In self-opening nail nippers a barrel-shaped spring pushes the two handles apart, and one of these pieces locates each of its ends. The datum is the seat on the handle's inner face. This face is a hollow of 10.7 mm radius, curved along the tool, with about 7 mm of hardened steel behind it. The spring's end coil is about 4.6 mm across inside and presses with up to 15 N.

As the handles open, the spring tilts by 12.5° from the seat's axis, and it must neither bind nor slip off. It is squeezed by hand and put in from the side, so nothing can close over its end. The opposite seat comes as near as 20.7 mm. Steam at 134 °C is routine. At two per tool, 40,000 are needed a year.

The end coil has to rock through 12.5°, so it sits on a dome of 3.1 mm radius and not on a flat. The dome rises from a 5.6 mm collar, whose rim bears on the curved seat. A nose reaches 5 mm above the seat and keeps the coil from slipping off. It tapers to 2.4 mm so that the coil has room to tilt, and its tip is rounded for putting the spring in. Two opposed noses still stand over 10 mm apart when the handles are shut.

The shank is 2.52 mm in diameter and 4 mm long, with a knurl that adds 0.2 mm, and is pressed into a 2.5 mm blind hole. A chamfer leads it in. Soft 304 stainless suits this: the knurl yields and the hardened handle does not. It also heads cold, which at 40,000 a year beats turning: one blow draws down shank and nose, the next upsets the collar.

The model, in FreeCAD:

```python
"""Spring peg."""

import FreeCAD as App
import Part
from FreeCAD import Vector
from math import sqrt

PEG_D = 2.5
PEG_L = 4
PEG_TIGHT = 0.02  # the shank without its knurl, which adds 0.2
COLLAR_R, COLLAR_H, DOME_R = 2.8, 1, 3.1  # when open, the domes hold the spring 2.2 under its free length
PEG_NOSE = (3, 2.4, 5)  # root, tip and height
DOME_Z = COLLAR_H - sqrt(DOME_R**2 - COLLAR_R**2)

root, tip, height = PEG_NOSE
dome = Part.makeSphere(DOME_R, Vector(0, 0, DOME_Z))
nose = Part.makeCone(root / 2, tip / 2, height)
shank = Part.makeCylinder((PEG_D + PEG_TIGHT) / 2, PEG_L, Vector(0, 0, -PEG_L))

collar = Part.makeCylinder(COLLAR_R, DOME_R).common(dome)
result = collar.fuse(nose).fuse(shank).removeSplitter()

bottom_edges = [e for e in result.Edges if e.BoundBox.ZMax < -PEG_L + 0.01]
result = result.makeChamfer(0.3, bottom_edges)
top_edges = [e for e in result.Edges if e.BoundBox.ZMin > height - 0.01]
result = result.makeFillet(0.4, top_edges)

Part.show(result)
```
